In a robot's gripper a 6 mm lead screw pulls and pushes three finger levers through this part, which carries the screw's bronze nut, 10 mm in diameter. The levers are 8 mm thick and end in forks with slots for a 4 mm pin. All forks work 11.5 mm from the screw's axis: one on the left, in line with the axis, and two on the right, 16 mm to either side of it. The part slides about 12 mm along the screw in a pocket of 31 by 46.4 mm, which must also keep it from turning. The nut force peaks at 900 N, half of it on each side. The gripper is greased for life, and 200 are needed a year.

The pocket is the guide, so the crosshead is a plate of 30 by 46 mm that nearly fills it. With 0.2 mm of play at each end of its long side, it cannot turn with the screw.

Three slots, 9 mm wide and open at the edge, let the lever forks in. Each fork rides on a 4 mm dowel pressed across its slot and held on both sides. The holes are reamed in line from the nearer edge, and the single finger's pin is longer, because it has to reach the middle.

A height of 8 mm leaves 2 mm above and below the pins. Across the nut's bore the plate is bent by 450 N at 11.5 mm. The 36 mm of width left there sees about 13 MPa. Along its length it is bent harder: 225 N at 16 mm from a right fork and 225 N at 4.5 mm, half the left fork's load at its slot's edge, make 4.6 N m, and the left slot and the bore leave only 11.5 mm of width. That sees about 38 MPa, still little for 7075. I mill it from the solid, since the slots and reamed holes need machining anyway.

The part in FreeCAD (millimetres):

```python
"""Crosshead."""

import math
import FreeCAD as App
import Part
from FreeCAD import Vector

LINK_THICK = 8
PIN_D = 4
FINGERS = ((-1, 0), (1, -16), (1, 16))  # side, y
NUT_PIN_X = 11.5
PIN_SEAT = PIN_D - 0.02
Y = Vector(0, 1, 0)


def pin_seat(mouth, normal, d, depth):
    """Blind reamed hole that ends in the drill's point."""
    inward = normal * -1
    hole = Part.makeCylinder(d / 2, depth, mouth, inward)
    point = Part.makeCone(0.4 * d, 0, d / 4, mouth + inward * depth, inward)
    return hole.fuse(point)


def rounded(width, length, height, radius, at=(0, 0)):
    """A block centred on the XY plane, with its upright edges rounded."""
    x, y = at
    block = Part.makeBox(width, length, height, Vector(x - width / 2, y - length / 2, -height / 2))
    upright = [e for e in block.Edges if e.BoundBox.ZLength > height / 2]
    return block.makeFillet(radius, upright)


CROSSHEAD = (30, 46, 8)
NUT_D = 10


def finger_pins(depth, *spots):
    """(mouth, normal, length) of each finger's pins, which go in from the nearer face of a piece that deep."""
    return [
        (Vector(side * x, math.copysign(depth / 2, y - 1), z), Y * math.copysign(1, y - 1), 18 if y else 35)
        for side, y in FINGERS
        for x, z in spots
    ]


CROSSHEAD_PINS, PIN_ROOM = finger_pins(CROSSHEAD[1], (NUT_PIN_X, 0)), 1

width, depth, height = CROSSHEAD
head = rounded(width, depth, height, 3.5)
for side, y in FINGERS:
    head = head.cut(rounded(20, LINK_THICK + 1, 2 * height, 1.6, (side * 16.5, y)))
head = head.cut(Part.makeCylinder(NUT_D / 2, height, Vector(0, 0, -height / 2)))
for mouth, normal, length in CROSSHEAD_PINS:
    head = head.cut(pin_seat(mouth, normal, PIN_SEAT, length + PIN_ROOM))

result = head.removeSplitter()
Part.show(result)
```
